Upper half of the case round a drone's lithium-ion pack, which weighs about 110 g. Datum: midway between the cell axes, at their height and mid-length; mm.

- Two 18650 cells, 18.4 across, lie along y at x ±9.3, with their front ends at y −32.5.
- A protection board's top face is at z 3.5. Pegs from the lower half locate it at (±13.5, −49), and it must be held down there.
- Terminal strips and a lead pass from the cells to the board, up to z 5.1.
- The lower half ends at z 0. Its outer faces are at x ±19.6, y −53.9 and y 34.0. The halves are joined for good.
- Two sprung hooks in the aircraft hold the pack down. They catch at z 1, with tips at x ±20.0 and backs at x ±20.9.
- End stops stand at y −55.2 and 35.3.
- A bump of 10 g puts 11 N on the hooks.
- It must not feed a fire. 2,000 a year.

The case needs a flame-retardant plastic that welds and takes knocks, so I mould it in PC-ABS V0 and weld it on with ultrasound. A flat rim would weld weakly and unevenly, so its face at z 0 has an energy director all round, a pointed ridge 0.3 mm high and 0.6 mm wide over the middle of the lower half's wall. The ridge melts, and the halves are pressed together until their faces meet at z 0. Its section is 0.09 mm², and the play in the lap beside it has room for 0.1 × 2 = 0.2 mm² of melt.

The shell follows the two cells, with 0.2 mm of room round them and a 0.9 mm wall. A square box would be heavier and taller at the sides. Inner corners are rounded by 0.45 mm against cracking.

A skirt, 1 mm thick, runs round the rim from z 1 down to z −2. It laps the lower half by 2 mm with 0.1 mm of play, which aligns the halves for welding. Its upper edge is also the ledge for the hooks. It reaches x ±20.7, so each hook tip catches 0.7 mm, and it clears the end stops by 0.2 mm.

Inside, two posts come down to z 3.5 and clamp the board over its pegs. A cross rib just ahead of the cells keeps them from sliding into the board.

The part in FreeCAD (millimetres):

```python
"""Case top. Its skirt laps over the bottom half, and is the ledge that the aircraft's hooks catch."""

import math
import FreeCAD as App
import Part
from FreeCAD import Vector

DRAFT = 0.5
CELL_L = 65
CELL_X = 9.3
CASE_WALL, CASE_ROOM_R, CASE_FRONT, CASE_REAR, CASE_LAP, SKIRT_T = 0.9, 9.4, -53, 33.1, 2, 1
CASE_R, CASE_FILLET = CASE_ROOM_R + CASE_WALL, CASE_WALL / 2
PACK_BOARD_Z = 2.5
PACK_BOARD_T = 1
PACK_PEG_X, PACK_PEG_Y, PACK_PEG_D = 13.5, -49, 1.6
STRIP_DROP = 4
DIRECTOR_H = 0.3  # the energy director is twice as wide as it is high
RIB_Y = -CELL_L / 2 - 0.75


def tan(a):
    return math.tan(math.radians(a))


def drafted(d, z0, z1, draft=DRAFT):
    """A round boss or core pin: d across at z0, and growing toward z1."""
    height = abs(z1 - z0)
    return Part.makeCone(d / 2, d / 2 + height * tan(draft), height, Vector(0, 0, z0), Vector(0, 0, z1 - z0))


def rib(x0, x1, width, z0, z1):
    """A drafted rib along x: its tip is at z0 and its root at z1."""
    tip = width / 2
    root = tip + abs(z1 - z0) * tan(DRAFT)
    profile = Part.makePolygon([
        Vector(x0, -tip, z0), Vector(x0, tip, z0), Vector(x0, root, z1), Vector(x0, -root, z1), Vector(x0, -tip, z0)])
    return Part.Face(profile).extrude(Vector(x1 - x0, 0, 0))


def case_half(wall, way):
    """Half of the room round the cells, grown by wall; way is 1 for the upper half and -1 for the lower."""
    r, front, rear = CASE_ROOM_R + wall, CASE_FRONT - wall, CASE_REAR + wall
    y = front - 1
    slot = Part.Wire([
        Part.LineSegment(Vector(-CELL_X, y, r), Vector(CELL_X, y, r)).toShape(),
        Part.Arc(Vector(CELL_X, y, r), Vector(CELL_X + r, y, 0), Vector(CELL_X, y, -r)).toShape(),
        Part.LineSegment(Vector(CELL_X, y, -r), Vector(-CELL_X, y, -r)).toShape(),
        Part.Arc(Vector(-CELL_X, y, -r), Vector(-CELL_X - r, y, 0), Vector(-CELL_X, y, r)).toShape(),
    ])
    tube = Part.Face(slot).extrude(Vector(0, rear - front + 2, 0))
    high, x = r + 1, CELL_X + r + 1
    side = Part.makePolygon([
        Vector(-x, front, 0),
        Vector(-x, rear, 0),
        Vector(-x, rear - high * tan(1), way * high),
        Vector(-x, front + high * tan(1), way * high),
        Vector(-x, front, 0),
    ])
    half = tube.common(Part.Face(side).extrude(Vector(2 * x, 0, 0)))
    ends = sorted(half.Faces, key=lambda face: face.CenterOfMass.y)
    edges = [edge for edge in ends[0].Edges + ends[-1].Edges if abs(edge.CenterOfMass.z) > 1]
    return half.makeFillet(CASE_FILLET + wall, edges)


def rim_wire(grown, z):
    """The outline of the rim, with round corners. It starts at the left end of the front side."""
    x, r = CELL_X + CASE_ROOM_R + grown, CASE_WALL
    front, rear = CASE_FRONT - grown, CASE_REAR + grown
    s = r * (1 - math.sqrt(0.5))

    def line(a, b):
        return Part.LineSegment(Vector(*a, z), Vector(*b, z)).toShape()

    def arc(a, b, c):
        return Part.Arc(Vector(*a, z), Vector(*b, z), Vector(*c, z)).toShape()

    return Part.Wire([
        line((-x + r, front), (x - r, front)),
        arc((x - r, front), (x - s, front + s), (x, front + r)),
        line((x, front + r), (x, rear - r)),
        arc((x, rear - r), (x - s, rear - s), (x - r, rear)),
        line((x - r, rear), (-x + r, rear)),
        arc((-x + r, rear), (-x + s, rear - s), (-x, rear - r)),
        line((-x, rear - r), (-x, front + r)),
        arc((-x, front + r), (-x + s, front + s), (-x + r, front)),
    ])


def case_rim(grown, z0, z1):
    return Part.Face(rim_wire(grown, z0)).extrude(Vector(0, 0, z1 - z0))


def case_fittings(way):
    """The posts that clamp the pack board, and the rib that the cells' front ends stand against."""
    face = PACK_BOARD_Z + (PACK_BOARD_T if way > 0 else 0)
    post = drafted(PACK_PEG_D + 1.2, face, way * CASE_R)
    left = post.translated(Vector(-PACK_PEG_X, PACK_PEG_Y, 0))
    right = post.translated(Vector(PACK_PEG_X, PACK_PEG_Y, 0))
    stop = rib(-CELL_X - CASE_R, CELL_X + CASE_R, SKIRT_T, way * (STRIP_DROP + 1.5), way * CASE_R)
    return left.multiFuse([right, stop.translated(Vector(0, RIB_Y, 0))])


def case_room(way):
    part = case_half(0, way).cut(case_fittings(way))

    def at_root(edge):
        """Whether a post or the rib meets the wall of the room at this edge."""
        centre, box = edge.CenterOfMass, edge.BoundBox
        if abs(centre.z) <= STRIP_DROP:
            return False
        if abs(centre.y - PACK_PEG_Y) < 1:
            return box.YLength > 1  # not the seam of the post
        return abs(centre.y - RIB_Y) < 1 and box.XLength < 2 * CELL_X + 1  # not the long edges of the rib's tip

    return part.makeFillet(CASE_FILLET, [edge for edge in part.Edges if at_root(edge)])


def energy_director():
    """A pointed ridge under the rim, over the middle of the lower half's wall. It melts to make the weld; its root is sunk into the rim."""
    grown, root = CASE_WALL / 2, 0.1
    middle = rim_wire(grown, 0)
    x, y = -(CELL_X + CASE_ROOM_R + grown) + CASE_WALL, CASE_FRONT - grown
    profile = Part.makePolygon([
        Vector(x, y, -DIRECTOR_H),
        Vector(x, y + DIRECTOR_H + root, root),
        Vector(x, y - DIRECTOR_H - root, root),
        Vector(x, y, -DIRECTOR_H),
    ])
    return middle.makePipeShell([profile], True, False)


outside, room, director = case_half(CASE_WALL, 1), case_room(1), energy_director()
skirt, lap = case_rim(CASE_WALL + 0.1 + SKIRT_T, -CASE_LAP, SKIRT_T), case_rim(CASE_WALL + 0.1, -CASE_LAP, 0)
case = outside.fuse(skirt).removeSplitter()
case = case.cut(room).cut(lap)
case = case.fuse(director).removeSplitter()

result = case
Part.show(result)
```
